During assembly a 464 mm exhaust duct is pushed through a hollow bar, out of sight, and its leading end must find a seat in the end cap. Something on the duct has to steer it. Heights are from the bar's underside.
- Duct: 60 mm wide, flat top at height 31.5 when seated. Before that it rests on ribs, 1.5 mm lower.
- The duct's trailing end sits over three fixed tubes, which keep it within 1 mm of the middle.
- Above it the bar's roof has a channel 64 mm wide, from height 38.5 to 47, along the whole bar.
- The cap's seat accepts a duct up to 2.3 mm off to either side and up to 2 mm low.
- The duct's end finally stands 4.7 mm outside the bar; the guide must stay inside.
- It must not scratch the duct or rattle loose when the robot moves.
- Needed: 300 a year.

The ribs already set the duct's height, so the guide only has to keep it central. The roof channel runs straight along the whole way.

A block 62 mm wide leaves 1 mm on each side of the channel, well inside the 2.3 mm that the seat accepts. At 12 mm thick it reaches from the duct's top to height 43.5, 5 mm up into the channel, and still 3.5 mm while the duct lies on the ribs.

It is 40 mm long, but only 25 mm of that is straight, so alone it could turn some 6° and swing the duct's end nearly 5 mm off. The tubes in the trailing end prevent that: with 1 mm of play there and 1 mm at the guide, 429 mm further on, the leading end strays by 1 + 2 × 35/429 = 1.2 mm at most. The front 15 mm narrows to 47 mm and finds the channel's mouth without aiming.

Firm polyethylene foam slides on aluminium without marking it, and its adhesive back holds it on the duct, nose 20 mm behind the leading end. A steel-rule die cuts it from sheet in one stroke.

CAD program (FreeCAD, mm):

```python
"""Duct guide. Its nose is at X = 0 and leads the way into the bar.

Z = 0 is its glued face on the duct's top, at height 31.5 once the duct is seated.
"""

import FreeCAD as App
import Part
from FreeCAD import Vector

GUIDE_L = 40
GUIDE_W = 62
GUIDE_T = 12
GUIDE_NOSE = 15


def mirrored(half):
    return half + [Vector(p.x, -p.y, p.z) for p in reversed(half)]


half = [
    Vector(-GUIDE_L, -GUIDE_W / 2, 0),
    Vector(-GUIDE_NOSE, -GUIDE_W / 2, 0),
    Vector(0, -(GUIDE_W / 2 - GUIDE_NOSE / 2), 0),
]
outline = Part.makePolygon(mirrored(half) + [half[0]])
guide = Part.Face(outline).extrude(Vector(0, 0, GUIDE_T))
guide = guide.makeFillet(2, [e for e in guide.Edges if e.BoundBox.ZLength > GUIDE_T / 2])

result = guide
Part.show(result)
```
